Between two guards of a cutting gantry, the leg's inner side faces the work. A smooth white lining must close that stretch and hide the bolts.

Datum: the leg's centre, and mid-height of the guards. x runs along the rails; negative y faces the work.

- Leg: faces at x = ±390 and y = −175. M5 threads in the face x = −390, at y = −135, z = ±250.
- Front guard: its root plate ends at x = 396 and carries M10 screw heads, 10 mm high, at y = −28.
- The front guard's inner sheet has its face at y = 8, with M5 nuts at x = 428, z = ±250.
- Rear guard: its root plate ends at x = −396 and carries three M10 screw heads, 10 mm high, at y = −28. Its inner sheet has its face at y = 8 too, but no nuts.
- The guards are 800 mm high, and the lining must stay within that.
- Sparks and slag; no gap where they can collect behind the sheet
- It must come off from the work side with the guards in place.
- 80 a year

One sheet can wrap the leg from guard to guard, with a screwed tab at each end. I use 2 mm DC01, laser-cut, folded and powder-coated white.

The main face stands at y = −195, 18 mm in front of the leg once the sheet's thickness is taken off. At each end it turns outward, 410 to 412 mm from the leg's centre. The guards' M10 heads end at 406 mm, so they are covered with 4 mm to spare. Each tab lies on its guard's inner sheet.

A rear tab on the leg's M5 threads would end at y = −120 and leave the rear guard's three M10 heads in view, at y = −28. So the rear end mirrors the front one, and those threads stay unused. I ask the rear guard's designer for two M5 nuts in its inner sheet, at x = −428, z = ±250. The two guards are bolted on separately, so the rear tab's holes are 6.6 mm wide instead of 5.5.

Flanges at top and bottom, 760 mm apart at their bends, turn back toward the leg. They cover most of the space in front of the leg and stiffen the 824 mm wide sheet. Past the leg's corners, 20 mm stays open at top and bottom, so slag falls through. In front of the leg, a level bottom flange would be a shelf, 17 mm deep inside with a 1 mm slit, and spatter that gets behind the sheet would collect on it. So both flanges are bent by 45° instead of 90°, because the same sheet hangs upside down on the gantry's other leg. Whichever is at the bottom slopes down toward the leg and leaves 5.6 mm open; the flanges end at z = ±393, still within the guards' height. Four M5 screws hold it, two in each tab.

The model, in FreeCAD:

```python
"""Leg lining. The white sheet round the inside of a lower leg."""

import math

import FreeCAD as App
import Part
from FreeCAD import Vector

UP = Vector(0, 0, 1)
AHEAD = Vector(1, 0, 0)
NEAR = Vector(0, -1, 0)
CLEAR = {3: 3.4, 4: 4.5, 5: 5.5, 6: 6.6, 8: 9, 10: 11, 12: 13.5, 16: 17.5, 24: 25}  # clearance holes
SHEET = 2


def pm(a, middle=0):
    return middle - a, middle + a


def grid(xs, ys, zs):
    return [Vector(x, y, z) for x in xs for y in ys for z in zs]


LEG = (780, 350)
GUARD_IN = 8
LINING_Y, LINING_X, LINING_H, LINING_SCREWS = -195, 412, 760, (428, pm(250))


def bend_radius(t):
    return t if t < 5 else 1.5 * t


def folded(points, t, normal):
    """The section of a folded sheet: one of its faces runs through the points, and the metal lies to their left,
    seen against the normal."""
    ways = [(b - a).normalize() for a, b in zip(points, points[1:])]
    lefts = [normal.cross(w) for w in ways]
    mitres = [lefts[0], *((a + b) * (1 / (1 + a.dot(b))) for a, b in zip(lefts, lefts[1:])), lefts[-1]]
    other = [p + m * t for p, m in zip(points, mitres)]

    r = bend_radius(t)
    near_radii, far_radii = [0], [0]
    for a, b in zip(ways, ways[1:]):
        left_turn = a.cross(b).dot(normal) > 0
        near_radii.append(r + t if left_turn else r)
        far_radii.append(r if left_turn else r + t)
    near_radii.append(0)
    far_radii.append(0)

    corners = points + other[::-1]
    radii = near_radii + far_radii[::-1]
    edges = []
    last = corners[-1]
    for k, (p, radius) in enumerate(zip(corners, radii)):
        if not radius:
            edges.append(Part.LineSegment(last, p).toShape())
            last = p
            continue
        back = (corners[k - 1] - p).normalize()
        on = (corners[k + 1] - p).normalize()
        angle = back.getAngle(on) / 2
        start = p + back * (radius / math.tan(angle))
        end = p + on * (radius / math.tan(angle))
        middle = p + (back + on).normalize() * (radius / math.sin(angle) - radius)
        edges.append(Part.LineSegment(last, start).toShape())
        edges.append(Part.Arc(start, middle, end).toShape())
        last = end
    return Part.Face(Part.Wire(edges))


def drill(shape, points, d, depth, way):
    return shape.cut([Part.makeCylinder(d / 2, depth, p, way) for p in points])


half, tab = LINING_H / 2, GUARD_IN - SHEET
edge = -LEG[1] / 2 - 7  # where the flanges end, short of the leg
lip = edge - LINING_Y  # at 45 degrees they reach as far up or down as back, so spatter slides out

front = [(LINING_X, LINING_Y), (LINING_X, tab), (LINING_SCREWS[0] + 12, tab)]
low, high = pm(half - 5)
across = [Vector(x, y, low) for x, y in [(-x, y) for x, y in front[::-1]] + front]
lining = folded(across, SHEET, UP).extrude(UP * (high - low))

low, high = pm(LINING_X - 5)
upright = [Vector(low, y, z) for y, z in [(edge, half + lip), (LINING_Y, half), (LINING_Y, -half), (edge, -half - lip)]]
lining = lining.fuse(folded(upright, SHEET, AHEAD).extrude(AHEAD * (high - low))).removeSplitter()

lining = drill(lining, grid([LINING_SCREWS[0]], [GUARD_IN], LINING_SCREWS[1]), CLEAR[5], SHEET, NEAR)
lining = drill(lining, grid([-LINING_SCREWS[0]], [GUARD_IN], LINING_SCREWS[1]), CLEAR[6], SHEET, NEAR)  # wide for M5: the guards are bolted on separately

result = lining
Part.show(result)
```
